- Holds the spray liquid of a drone; 70 L wanted, 80 kg at most.
- Datum: ground under the aircraft's middle; nose to −y, z up.
- Four feet are welded under it at (±200, −166, 630) and (±200, 101, 677), and stand on load cells.
- Between the side beams, whose inner faces are at x = ±180, it may hang down.
- Room: battery at y = −265, tail cover at y = 282, jaws of the arm clips at x = ±276. The rear clips' stems rise to them from the beams' outer faces at x = ±220, under the tank.
- Filler: opening 78 × 156 mm at (−163, 50, 798), leaning 15° outward.
- Outlet: 32 mm at (0, −98, 283), facing forward and down, for a welded tee.
- Flow meter and level sensor on the front, near z = 440 and 378.
- Full thrust doubles the weight: about 510 N on each rear foot and 270 N on each front one, as the full tank's centre of mass is near y = 8.
- Pesticide, fertiliser, sun.
- 300 a year.

A large hollow body at 300 a year suits rotation moulding: the mould is cheap and the piece has no seam to leak. HDPE resists the chemicals and can be welded to feet, tee and filler collar.

Wide shoulders, 480 mm across, rest on the load cells. Below them a waist passes between the beams and ends in a sump, so the liquid runs to the outlet. Notches leave room for the rear load cells.

The wall is 4 mm throughout, and the body's main outer edges have a radius of 14 mm so that the powder covers them evenly. The mould parts at the widest line. The filler's mouth is then routed and the outlet drilled.

The form holds only about 60 L, so the wanted 70 L is missed. Ten litres more would take a good 40 mm of extra height. A little liquid also stays below the outlet's edge.

The part in CadQuery (millimetres):

```python
"""Tank."""

from math import cos, radians, sin
import cadquery as cq

FRONT, REAR, LEFT, RIGHT = -1, 1, 1, -1
SIDES = (LEFT, RIGHT)
TANK_WALL = 4  # leaves 60 litres in this outer form
TANK_R, TANK_SEATS = 14, {FRONT: 630, REAR: 677}
NECK = (106, 184)
NECK_R = 24
NECK_MOUTH = (78, 156)
FILLER = cq.Plane(cq.Location((-163, 50, 798), (0, -15, 0)))
SUMP_FACE, OUTLET_ALONG = ((-146, 328), (-64, 250)), 0.58
OUTLET_D = 32


def oblong(width, length, radius):
    return cq.Sketch().rect(width, length).vertices().fillet(radius)


def beyond(plane, depth=0):
    """All that lies outside a plane sunk by depth."""
    return cq.Workplane(plane).workplane(offset=-depth).box(4000, 4000, 4000, centered=(True, True, False))


def grown(body, amount):
    """The body with all its faces moved out and its edges rounded."""
    shells = body.solids().shell(amount).shells().vals()
    return cq.Workplane(obj=cq.Solid.makeSolid(max(shells, key=lambda shell: shell.Area())))


def blend(form, parts, radius):
    """Rounds the edges along which the parts of a form meet."""
    old = [edge for part in parts for edge in part.edges().vals()]
    new = cq.Compound.makeCompound(form.edges().vals()).cut(*old).Edges()
    return form.newObject(new).fillet(radius)


def leaning(p, q, lean, inward):
    """The plane through p and q that leans toward the point inward as it rises (or, with a negative lean, as it falls)."""
    p, run = cq.Vector(p), (cq.Vector(q) - cq.Vector(p)).normalized()
    out = run.cross(cq.Vector(0, 0, 1)).normalized()
    out = out * (-1 if out.dot(inward - p) > 0 else 1)
    up = run.cross(out) * (1 if run.cross(out).z > 0 else -1)
    return cq.Plane(origin=p, normal=out * cos(radians(lean)) + up * sin(radians(lean)))


def faceted(side_view, bevels, inset, radius):
    """A convex body: its side view (y, z), bevelled alike on both sides by planes (p, q, lean), with its edges rounded."""
    middle = cq.Vector(0, *(sum(p[k] for p in side_view) / len(side_view) for k in (0, 1)))
    planes = [leaning((s * p[0], *p[1:]), (s * q[0], *q[1:]), lean, middle) for p, q, lean in bevels for s in SIDES]
    for a, b in zip(side_view, [*side_view[1:], side_view[0]]):
        out = cq.Vector(0, b[1] - a[1], a[0] - b[0])
        planes.append(cq.Plane(origin=(0, *a), normal=out if out.dot(cq.Vector(0, *a) - middle) > 0 else out * -1))
    body = cq.Workplane("XY", origin=middle.toTuple()).box(1500, 1500, 1500)
    for plane in planes:
        body = body.cut(beyond(plane, radius))
    return grown(body, radius - inset)


TANK_SPLIT = ((-247, 660), (272, 706))  # the widest line


def tank_form(inset=0):
    level = lambda x, y: (x, y, TANK_SPLIT[0][1] + (y - TANK_SPLIT[0][0]) * (TANK_SPLIT[1][1] - TANK_SPLIT[0][1]) / (TANK_SPLIT[1][0] - TANK_SPLIT[0][0]))
    plan = [level(180, TANK_SPLIT[0][0]), level(240, -208), level(240, 226), level(184, TANK_SPLIT[1][0])]
    shoulder = faceted([(-232, TANK_SEATS[FRONT]), TANK_SPLIT[0], (-233, 718), (-110, 756), (110, 788), (232, 770), TANK_SPLIT[1], (266, 676), (10, TANK_SEATS[FRONT])],
                       [*[(p, q, lean) for p, q in zip(plan, plan[1:]) for lean in (6, -9)], ((238, -208, 676), (236, 226, 738), 52)], inset, TANK_R)
    waist = faceted([(-214, 690), (-204, 560), (-152, 482), (136, 478), (192, 506), (232, 580), (250, 715)], [((173, -100, 620), (173, 100, 620), -2)], inset, TANK_R)
    sump = faceted([(-150, 530), *SUMP_FACE, (75, 284), (146, 530)], [((163, -100, 480), (163, 100, 480), -9)], inset, TANK_R)
    neck = (
        cq.Workplane("XY", origin=(FILLER.origin.x, FILLER.origin.y, 712))
        .placeSketch(oblong(NECK[0] + 8 - 2 * inset, NECK[1] + 8 - 2 * inset, NECK_R + 4 - inset))
        .extrude(840 - 712, taper=2.5)
        .cut(beyond(FILLER, inset))
        .faces(">Z").edges().fillet(7 - inset)
    )
    # room for the rear load cells and clips
    notch = (
        cq.Workplane("YZ")
        .polyline([(-12, 600), (30, TANK_SEATS[REAR]), (134, TANK_SEATS[REAR]), (160, 600)]).close()
        .extrude(300, both=True)
        .edges("|X and >Z").fillet(8)
    )
    if inset:
        notch = grown(notch, inset)
    # sunk field in the sump's side; its lower edge runs out
    lean = cq.Plane(origin=(163, 0, 480), xDir=(0, 1, 0), normal=(cos(radians(9)), 0, -sin(radians(9))))
    floor, mouth = [(-112, -22), (-112, -112), (-60, -135), (22, -120), (66, -22)], [(-128, -11), (-128, -150), (-62, -192), (44, -168), (88, -11)]
    panel = (
        cq.Workplane(lean).workplane(offset=-4 - inset)
        .polyline(floor).close()
        .workplane(offset=5)
        .polyline(mouth).close()
        .loft(ruled=True)
        .union(cq.Workplane(lean).workplane(offset=1 - inset).polyline(mouth).close().extrude(2 + inset))
    )
    form = blend(shoulder.cut(notch), (shoulder, notch), 8 - inset)
    for body in (waist, neck, sump):
        form = blend(form.union(body), (form, body), 3 + inset)
    return form.cut(panel).cut(panel.mirror("YZ"))


def on_face(a, b, share):
    """On a face of the tank that runs from a to b in its side view: z points out."""
    return cq.Plane(origin=(0, a[0] + (b[0] - a[0]) * share, a[1] + (b[1] - a[1]) * share), xDir=(1, 0, 0), normal=(0, b[1] - a[1], a[0] - b[0]))


OUTLET = on_face(*SUMP_FACE, OUTLET_ALONG)


def make_tank():
    mouth = cq.Workplane(FILLER).workplane(offset=-TANK_WALL - 1).placeSketch(oblong(*NECK_MOUTH, 16)).extrude(TANK_WALL + 2)
    outlet = cq.Workplane(OUTLET).workplane(offset=-TANK_WALL - 2).circle(OUTLET_D / 2).extrude(TANK_WALL + 4)
    return tank_form().cut(tank_form(TANK_WALL)).cut(mouth).cut(outlet)


result = make_tank()
```
